This piece closes the front end of a welded hydraulic oil tank and holds that end down on a machine's floor; the tank's trough is 380 mm wide outside and 156 mm high, of 3 mm steel, and a flat gasket under the lid must also seal along the top of this end. Measured from the middle of the trough's lower end edge, two M6 bolts stand in the floor 20 mm out and 120 mm to each side, a G3/8 sight glass belongs 105 mm up on the centre line, and a G3/8 drain cock 26 mm up and 90 mm to the left as seen from outside, both in welded-on bosses of 28 mm diameter. The trough itself rests on the floor, the tank must slide 16 mm sideways under slackened bolts to free two pipes, a wall stands 64 mm away, the other end is located by two 6 mm pins at the same places, turned half round, and has no ports, and 200 are needed a year.

One bent sheet makes both the end wall and the foot, which saves welding on brackets. It is 3 mm S235 like the trough, laser cut and bent once, with no special tool.

The wall is 390 mm wide, 5 mm more than the trough on each side, so an outside fillet seam can seal the sides. Along the bottom the bend curves away from the trough's end and leaves a groove, 6 mm wide at the underside and 0.8 mm at the top of the trough's floor; it is welded full from below and ground flush, since trough and foot lie on the machine's floor. It is 156 mm high, and its top edge lies level with the trough's rim to carry the gasket. The foot reaches 34 mm out and only holds the tank in place, since the trough carries the weight.

The two slots are 6.6 mm wide and 38.6 mm long, which lets the tank move 16 mm either way. Only one way is needed here, but the same outline then also serves the other end, turned round. The 18 mm port holes clear the G3/8 threads and leave a 5 mm ring of wall under each boss. Paint goes on the outside only, after welding.

The part in OpenSCAD (millimetres):

```openscad
// Tank front. The origin is the middle of the tank's underside, TANK_L / 2 inside the trough's end edge;
// x points out through this end, z up, and -y is left as seen from outside.

$fn = 96;

PIPE_STOP = 7;
TANK_L = 440;
TANK_W = 380;
TANK_H = 156;
TANK_T = 3;
TANK_FEET = [TANK_L / 2 + 20, 120];
PACK_SLIDE = 2 * PIPE_STOP + 2;  // the tank slides this far sideways to free two pipes, each held PIPE_STOP deep at both ends
TANK_PORTS = [
    [0, 105],   // oil level
    [-90, 26],  // oil drain
];
PORT_D = 18;
FOOT_L = 34;
CLEARANCE = 6.6;  // M6
eps = 0.01;

function arc(centre, r, from, to, steps = $fn / 4) =
    [for (i = [0 : steps])
        let (a = from + (to - from) * i / steps)
        centre + r * [cos(a), sin(a)]];

// The section of the bent sheet in x and z, with an inside radius of one thickness.
module folded() {
    bend = [TANK_L / 2 + 2 * TANK_T, 2 * TANK_T];
    polygon(concat(
        [[TANK_L / 2, TANK_H]],
        arc(bend, 2 * TANK_T, 180, 270),
        [[TANK_L / 2 + FOOT_L, 0], [TANK_L / 2 + FOOT_L, TANK_T]],
        arc(bend, TANK_T, 270, 180),
        [[TANK_L / 2 + TANK_T, TANK_H]]
    ));
}

// A slot along y, cut up through a sheet that lies on z = 0.
module slot(length, width, depth) {
    translate([0, 0, -eps])
        linear_extrude(depth + 2 * eps)
            hull()
                for (side = [-1, 1])
                    translate([0, side * (length - width) / 2])
                        circle(d = width);
}

module tank_end() {
    difference() {
        rotate([90, 0, 0])
            linear_extrude(TANK_W + 10, center = true)
                folded();
        for (side = [-1, 1])
            translate([TANK_FEET[0], side * TANK_FEET[1], 0])
                slot(CLEARANCE + 2 * PACK_SLIDE, CLEARANCE, TANK_T);
    }
}

difference() {
    tank_end();
    for (at = TANK_PORTS)
        translate([TANK_L / 2 - eps, at[0], at[1]])
            rotate([0, 90, 0])
                cylinder(d = PORT_D, h = TANK_T + 2 * eps);
}
```
